Six AA cells lie side by side in a printed tray, at 14.7 mm pitch, and are wired in series. This contact joins two neighbours at one end. A tray takes five, and we build one a year.

Datum: the middle line of the tray's fixing rib, at the rim's face.
- The rib is 1.4 mm wide, with 14.7 mm between the centres of its round ends. Its head is formed over the contact with a hot iron.
- The rim's land ends 1.2 mm from the line, toward the cells.
- The cells' axes lie 5.9 mm above the rim's face. Their ends stand 3.25 to 3.9 mm from the line, as cells vary from 49.2 to 50.5 mm.
- A stop stands behind each contact point, 2.6 mm from the line.

Press each cell with 1 to 5 N. The current stays under 1.5 A. Cells are changed by hand, often.

The cells' length varies by 1.3 mm, shared between both ends, so each contact point must follow 0.65 mm and still press. That asks for a spring, and a flat leaf is the simplest one to make five of. The piece is laser-cut from 0.2 mm stainless spring strip, 301, then bent and nickel-plated.

Two leaves rise from one foot, 14.7 mm apart. Each tapers from 7.0 to 3.5 mm over 7.2 mm, which spreads the bending along it, and leans 11.5° toward its cell. The shortest cell bends it back by 0.4 mm and the longest by 1.05 mm, for an estimated 1.5 to 4 N. At 4 N the foot of the bend sees about 4 × 8.1 / 0.047 = 690 MPa, which hard spring strip bears.

The bend has a 1.2 mm inside radius. The 3 mm foot has a 1.5 mm slot that drops over the rib.

CAD program (FreeCAD, mm):

```python
"""Cell bridge."""

import math
import FreeCAD as App
import Part
from FreeCAD import Vector

PLAY = 0.1  # the slot is this much wider than the rib
CELL_PITCH = 14.7
STAKE_W = 1.4
STAKE_SHORT = 2.8
LEAF_T, LEAF_W, LEAF_TIP, LEAF_L, LEAF_FOOT, LEAF_SHOULDER, LEAF_RADIUS = 0.2, 7.0, 3.5, 7.2, 3.0, 0.6, 1.2
LEAF_LEAN = 11.5  # cells of 49.2 to 50.5 bend each leaf back 0.4 to 1.05, with 1.5 to 4 N


def stake_length(cells):
    """Between the centres of a rib's round ends."""
    return CELL_PITCH if cells == 2 else STAKE_SHORT


def slot(length, width, height, y):
    """A slot along x from z = 0, with its middle at x = 0; length is between the centres of its round ends."""
    a, r = length / 2, width / 2
    wire = Part.Wire([
        Part.LineSegment(Vector(-a, y - r, 0), Vector(a, y - r, 0)).toShape(),
        Part.Arc(Vector(a, y - r, 0), Vector(a + r, y, 0), Vector(a, y + r, 0)).toShape(),
        Part.LineSegment(Vector(a, y + r, 0), Vector(-a, y + r, 0)).toShape(),
        Part.Arc(Vector(-a, y + r, 0), Vector(-a - r, y, 0), Vector(-a, y - r, 0)).toShape(),
    ])
    return Part.Face(wire).extrude(Vector(0, 0, height))


def leaf_bend(x, bend):
    """The bent strip between the foot and a leaf."""
    def point(radius, angle):
        a = math.radians(angle)
        return Vector(x - LEAF_W / 2, radius * math.sin(a), LEAF_T + LEAF_RADIUS - radius * math.cos(a))

    inner, outer = LEAF_RADIUS, LEAF_RADIUS + LEAF_T
    wire = Part.Wire([
        Part.Arc(point(outer, 0), point(outer, bend / 2), point(outer, bend)).toShape(),
        Part.LineSegment(point(outer, bend), point(inner, bend)).toShape(),
        Part.Arc(point(inner, bend), point(inner, bend / 2), point(inner, 0)).toShape(),
        Part.LineSegment(point(inner, 0), point(outer, 0)).toShape(),
    ])
    return Part.Face(wire).extrude(Vector(LEAF_W, 0, 0))


def leaf_blade(x, bend):
    """The flat, tapered part of a leaf."""
    z = -LEAF_RADIUS - LEAF_T
    outline = Part.makePolygon([
        Vector(-LEAF_W / 2, 0, z),
        Vector(LEAF_W / 2, 0, z),
        Vector(LEAF_TIP / 2, LEAF_L, z),
        Vector(-LEAF_TIP / 2, LEAF_L, z),
        Vector(-LEAF_W / 2, 0, z),
    ])
    blade = Part.Face(outline).extrude(Vector(0, 0, LEAF_T))
    blade.Placement = App.Placement(Vector(x, 0, LEAF_T + LEAF_RADIUS), App.Rotation(Vector(1, 0, 0), bend))
    return blade


def cell_contact(cells):
    """A foot on z = 0 that goes over a rib of the tray, and a tapered leaf for each cell, which leans toward +y; it is drawn free.

    The rib's middle line lies at y = -1.5, and the rim's face at z = 0.2, on top of the foot.
    """
    spots = [(k - (cells - 1) / 2) * CELL_PITCH for k in range(cells)]
    bend = 90 - LEAF_LEAN
    width = (cells - 1) * CELL_PITCH + LEAF_W + 2 * LEAF_SHOULDER
    foot = Part.makeBox(width, LEAF_FOOT, LEAF_T, Vector(-width / 2, -LEAF_FOOT, 0))
    foot = foot.cut(slot(stake_length(cells), STAKE_W + PLAY, LEAF_T, -LEAF_FOOT / 2))
    leaves = []
    for x in spots:
        leaves += [leaf_bend(x, bend), leaf_blade(x, bend)]
    return foot.multiFuse(leaves).removeSplitter()


def make_cell_bridge():
    return cell_contact(2)


result = make_cell_bridge()
Part.show(result)
```
